A plastic pane in a canopy's side wall stands with its upright ends in two metal channels, where it would rattle and let rain through. Design what fills the space. Each canopy takes two, so 3,000 a year.

Measure from the pane's end, positive into the pane. The pane is 16 mm thick. The channel's mouth is at +17 mm, and screw heads inside it begin at -6.5 mm. The pane does not sit centrally: from its mid-plane one leg is 10.75 mm away and the other 11.75 mm. Between the seat's lip below and the plank above there is 941 mm of height.

The pane grows or shrinks by up to 4 mm at each end and must slide freely, with the filler staying on it. The filler is put on before the pane is lowered into the channels from above. Sun, rain, -15 to +45 °C.

Sealing against two metal faces while the pane slides calls for soft lips on something that grips the pane. I choose a U-shaped EPDM extrusion, which stands sun and frost, cut to 940.4 mm.

The U's arms are 2 mm thick and reach 7 mm over the pane. They close in by 0.3 mm a side at the mouth, so they hold on by themselves while the pane is lowered. The back is only 1.2 mm thick, which leaves 5.3 mm to the screw heads for 4 mm of growth.

From each arm a lip 1.2 mm thick leans outward and ends 15 mm in from the pane's end, 2 mm inside the channel's mouth. Because the pane sits off centre, the lips differ: drawn free, they reach 11.35 and 12.35 mm from the mid-plane, 0.6 mm past their legs. On the pane the arms are pushed open by 0.3 mm at 7 mm, which swings the lips' ends out by another 0.3 x 15 / 7 = 0.6 mm, so each presses its leg by about 1.2 mm. Long thin lips let it slide. At full shrinkage their tips come 2 mm out of the channel, which needs a test.

The part in CadQuery (millimetres):

```python
"""Pane gasket. A U that grips the pane's end and fills the channel. Drawn free: its two light lips wipe the channel's legs."""

import cadquery as cq

FIT = 0.3
PLANK = 149
PLANK_T = 21.5
TONGUE = 22
CAP_T = 1.5
CAP_LAP = 3
CAP = TONGUE + CAP_T
CHANNEL_W = 28.5
CHANNEL_T = 3
SILL_ROWS = 7
SILL = SILL_ROWS * PLANK + CAP
SEAT = SILL + CAP_T
BLOCK = (100, 14, 4)
PANE_ROOM = 4
GASKET_T, GASKET_JAW, GASKET_GRIP, GASKET_LIP, GASKET_PRESS = 2, 7, 0.3, (8, 1.2), 0.6
SHEET_W = 980
SHEET_T = 16
GABLE_Z = SEAT + BLOCK[2] + SHEET_W + PANE_ROOM - TONGUE
STACK_Y = (CHANNEL_W - PLANK_T) / 2 - CHANNEL_T  # the planks lie against the leg that is screwed
GASKET = GABLE_Z - SEAT - TONGUE - CAP_LAP - 2 * FIT

face, (lip, lip_t) = SHEET_T / 2, GASKET_LIP


def half(side):
    """One jaw and its lip, from the pane's face round to the back."""
    reach = CHANNEL_W / 2 - CHANNEL_T - side * STACK_Y + GASKET_PRESS
    points = [(0, face), (GASKET_JAW, face - GASKET_GRIP), (GASKET_JAW, face + GASKET_T - lip_t), (GASKET_JAW + lip, reach - lip_t),
              (GASKET_JAW + lip, reach), (GASKET_JAW, face + GASKET_T), (-lip_t, face + GASKET_T)]
    return [(x, side * y) for x, y in points]


result = cq.Workplane("XY").polyline(half(1) + half(-1)[::-1]).close().extrude(GASKET / 2, both=True)
```
